This closes the cable box on a welding robot's turret against spatter and dust. Datum: the turning axis, x forward, y left, heights from the box's machined top.

The opening runs from x −240 to −66 and from y −220 to 22. Seven M6 threads surround it: (−250, −186), (−130, −228), (−55, −230), (−55, −110), (−58, 32), (−249, 32) and (−252, −40). An M12 lifting eye with a 30 mm collar screws into the box at (−240, −85), through the cover, and must seat firmly. The box has a 36 mm boss there, flush with its top, which reaches 18 mm into the opening.

If the arm leans back too far, a 30 mm rubber buffer comes down at (−249, −160), over the box's rear wall, with up to 6.3 kN. The arm passes over everything right of y −115, so stay under 12 mm there, screw heads included. 800 a year.

The opening is 174 by 242 mm, so a thin flat sheet would flex, and a raised shape in sheet would need a press tool. At 800 a year a sand casting in A356 is the cheaper way.

The flange is 5.5 mm thick and faced underneath. Where the buffer lands it lies almost wholly on the box's wall, so it is mainly squeezed: 6,300 / 707 mm² = 9 MPa.

The middle rises in a dome, 60 mm high with a 4 mm wall, which stiffens the span over the opening. It is about 154 mm across where it leaves the flange, and stands left of the arm's path. Its sides slope 10° from upright, so the pattern draws easily.

Cast surfaces are uneven, so each screw has a 12 mm spot face and the eye a 32 mm one, both down to 4 mm of metal. With M6 heads that makes 10 mm in height, inside the limit.

The model, in build123d:

```python
"""Turret cover."""

import math
from collections import defaultdict, namedtuple
from build123d import *

Holes = namedtuple("Holes", "side at points d depth kind frame pitch", defaults=["drill", Location(), None])
Seat = namedtuple("Seat", "side at floor d centre lead", defaults=[(0, 0), 0.5])  # a round pocket with a lead-in chamfer
Pad = namedtuple("Pad", "side at shape over", defaults=[12])  # all within the outline is milled away, from "over" above down to the face
Back = namedtuple("Back", "side at inner outer over", defaults=[5])  # the back of a round flange, faced for its screw heads
Cover = namedtuple("Cover", "shape t dome height edge draft wall hole points seats", defaults=[()])  # a cast cover: flange and dome; seats: spot faces (diameter, points)


def polar(r, angle, centre=(0, 0)):
    return centre[0] + r * math.cos(math.radians(angle)), centre[1] + r * math.sin(math.radians(angle))


def rounded(*corners):
    """The outline of a polygon whose corners (u, v, r) are rounded."""
    circles = []
    for before, (u, v, r), after in zip(corners[-1:] + corners, corners, corners[1:] + corners[:1]):
        a, b = (Vector(p[0] - u, p[1] - v).normalized() for p in (before, after))
        centre = Vector(u, v) + (a + b) * (r / abs(a.cross(b).Z))
        circles.append((centre.X, centre.Y, math.copysign(r, b.cross(a).Z)))
    return circles


def disc(d, centre=(0, 0)):
    return [(*centre, d / 2)]


def inset(shape, by):
    return [(u, v, r - by) for u, v, r in shape]


DRAFT = 1.5
COVER_STOCK = 2
SPOT_DEPTH = 1.5
PITCH = {3: 0.5, 4: 0.7, 5: 0.8, 6: 1, 8: 1.25, 10: 1.5, 12: 1.75, 16: 2}
CLEAR = {3: 3.4, 4: 4.5, 5: 5.5, 6: 6.6, 8: 9, 10: 11, 12: 13.5, 16: 18}
WAYS = {"+X": (1, 0, 0), "-X": (-1, 0, 0), "+Y": (0, 1, 0), "-Y": (0, -1, 0), "+Z": (0, 0, 1), "-Z": (0, 0, -1)}
CABLE_BOX_TOP = 318
TURRET_COVER_SCREWS = Holes("+Z", CABLE_BOX_TOP, [(-250, -186), (-130, -228), (-55, -230), (-55, -110), (-58, 32), (-249, 32), (-252, -40)], 6, 10, "tap")
EYE_BOLT_HOLE = Holes("+Z", CABLE_BOX_TOP, [(-240, -85)], 12, 19.5, "tap")
TURRET_COVER = Cover(rounded((-261, -196, 16), (-120, -241, 60), (-45, -241, 10), (-45, 43, 10), (-263, 43, 12)), 5.5, disc(156, (-146, -38)), 60, 26, 10, 4,
                     CLEAR[6], TURRET_COVER_SCREWS.points, [(12, TURRET_COVER_SCREWS.points), (32, EYE_BOLT_HOLE.points)])


def spot(axis, at, point=(0, 0)):
    """The point (u, v) in the plane across an axis."""
    place = list(point[:2])
    place.insert("XYZ".index(axis[-1]), at)
    return Vector(*place)


def facing(side, at, point=(0, 0)):
    """A place whose z looks toward side and whose x runs along u."""
    return Plane(spot(side, at, point), x_dir=spot(side, 0, (1, 0)), z_dir=WAYS[side]).location


def mouths(holes, lift=0):
    return [holes.frame * facing(holes.side, holes.at, p) * Pos(0, 0, lift) for p in holes.points]


def arcs(shape):
    """For each circle of an outline: where its arc begins, its middle and its end."""
    headings = []
    for (u, v, r), (p, q, s) in zip(shape, shape[1:] + shape[:1]):
        headings.append(math.degrees(math.atan2(q - v, p - u) + math.asin((r - s) / math.hypot(p - u, q - v))))
    out = []
    for (u, v, r), enter, leave in zip(shape, headings[-1:] + headings, headings):
        turn = (leave - enter) % 360 if r > 0 else -((enter - leave) % 360)
        out.append([polar(r, enter + turn * k / 2 - 90, (u, v)) for k in range(3)])
    return out


def wire(shape, axis="Z", at=0):
    if len(shape) == 1:
        return Wire([Edge.make_circle(shape[0][2], Plane(facing("+" + axis[-1], at, shape[0]) * Rot(0, 0, 180)))])
    bows = [[spot(axis, at, p) for p in bow] for bow in arcs(shape)]
    return Wire([e for bow, after in zip(bows, bows[1:] + bows[:1]) for e in (Edge.make_three_point_arc(*bow), Edge.make_line(bow[2], after[0]))])


def sketch(shape, axis="Z", at=0):
    return Face(wire(shape, axis, at))


def edges_at(solid, axis, at):
    k = "XYZ".index(axis)
    return [e for e in solid.edges() if all(abs(tuple(e @ t)[k] - at) < 1e-3 for t in (0, 0.3, 0.7))]


def prism(shape, axis, start, end, edge=0):
    """An outline extruded along an axis, with both ends rounded by edge."""
    solid = Solid.extrude(sketch(shape, axis, start), spot(axis, end - start))
    return solid.fillet(edge, edges_at(solid, axis, start) + edges_at(solid, axis, end)) if edge else solid


def drawn(shape, axis, parting, *ends, draft=DRAFT):
    """An outline drawn from the parting to each end (at, edge radius), with draft."""
    levels = sorted([parting, *(at for at, _ in ends)])
    solid = Solid.make_loft([wire(inset(shape, abs(at - parting) * math.tan(math.radians(draft))), axis, at) for at in levels], ruled=True)
    for at, edge in ends:
        if edge:
            solid = solid.fillet(edge, edges_at(solid, axis, at))
    return solid


def spun(axis, centre, *corners):
    """A solid of revolution through corners (radius, place on the axis, rounding); it is closed along the axis."""
    points = [(0, corners[0][1]), *(c[:2] for c in corners), (0, corners[-1][1])]
    face = Face(Wire.make_polygon([(0, r, z) for r, z in points]))
    for r, z, *edge in corners:
        if edge:
            face = face.fillet_2d(edge[0], [face.vertices().sort_by_distance((0, r, z))[0]])
    return Solid.revolve(face, 360, Axis.Z).moved(facing("+" + axis, 0, centre))


def hollow_edges(part):
    """The sharp inside edges of a part."""
    sides, found = defaultdict(list), []
    for face in part.faces():
        for edge in face.edges():
            sides[edge].append((face, edge))
    for pair in sides.values():
        if len(pair) == 2:
            (a, edge), (b, _) = pair
            if a.normal_at(edge @ 0.5).cross(b.normal_at(edge @ 0.5)).dot(edge % 0.5) < -0.1:
                found.append(edge)
    return found


def blend_in(builder, solid, radius):
    """Adds a solid, and fillets the inside corners that it makes with what is there."""
    before = {tuple(round(v, 2) for v in e @ 0.5) for e in hollow_edges(builder.part)}
    add(solid)
    skin = solid.shell()
    corners = [e for e in hollow_edges(builder.part) if tuple(round(v, 2) for v in e @ 0.5) not in before and skin.distance_to(e @ 0.5) < 0.01]
    fillet(corners, radius)


def pitch_of(holes):
    return holes.pitch or PITCH[holes.d]


def tap_drill(holes):
    return round(holes.d - pitch_of(holes) + 0.001, 1)


def drilled_depth(holes):
    return holes.depth + 2.5 * pitch_of(holes) if holes.kind == "tap" else holes.depth


def cutters(feature):
    """What a machined feature takes away."""
    if isinstance(feature, Pad):
        return [prism(feature.shape, feature.side[1], feature.at, feature.at + feature.over * sum(WAYS[feature.side]))]
    if isinstance(feature, Back):
        outer, inner = (cutters(Pad(feature.side, feature.at, disc(d), feature.over))[0] for d in (feature.outer + 2, feature.inner))
        return [outer - inner]
    r = feature.d / 2
    if isinstance(feature, Seat):
        mouth = [(r + feature.lead, 0), (r, -feature.lead)] if feature.lead else [(r, 0)]
        return [spun("Z", (0, 0), *mouth, (r, -abs(feature.at - feature.floor))).moved(facing(feature.side, feature.at, feature.centre))]
    steps = [(r, 0), (r, -feature.depth)]
    if feature.kind == "tap":
        steps += [(tap_drill(feature) / 2, -feature.depth), (tap_drill(feature) / 2, -drilled_depth(feature))]
    if feature.kind in ("tap", "drill", "ream"):
        steps.append((0.05, steps[-1][1] - 0.6 * steps[-1][0]))  # the drill's point
    hole = spun("Z", (0, 0), *steps)
    return [hole.moved(place) for place in mouths(feature)]


def machine(*features):
    for feature in features:
        add(cutters(feature), mode=Mode.SUBTRACT, clean=False)


def casting(outer, cores, features):
    with BuildPart() as part:
        add(outer)
        add(cores, mode=Mode.SUBTRACT, clean=False)
        machine(*features)
    return part.part


def cover_outer(piece):
    with BuildPart() as cover:
        add(drawn(piece.shape, "Z", -COVER_STOCK, (piece.t, 1)))
        blend_in(cover, drawn(piece.dome, "Z", 0, (piece.height, piece.edge), draft=piece.draft), piece.edge / 4)
    return cover.part


def cover_room(piece):
    return drawn(inset(piece.dome, piece.wall), "Z", -COVER_STOCK, (piece.height - piece.wall, max(piece.edge - piece.wall, 2)), draft=piece.draft)


def cover_cuts(piece):
    return [Pad("-Z", 0, inset(piece.shape, -12), COVER_STOCK), Holes("-Z", 0, piece.points, piece.hole, piece.t + 0.5),
            *[Holes("+Z", piece.t, points, d, SPOT_DEPTH, "spot") for d, points in piece.seats]]


def cast_cover(piece):
    return casting(cover_outer(piece), cover_room(piece), cover_cuts(piece))


with BuildPart() as cover:
    add(cast_cover(TURRET_COVER))
    with Locations(*EYE_BOLT_HOLE.points):
        Hole(CLEAR[EYE_BOLT_HOLE.d] / 2)

result = cover.part
```
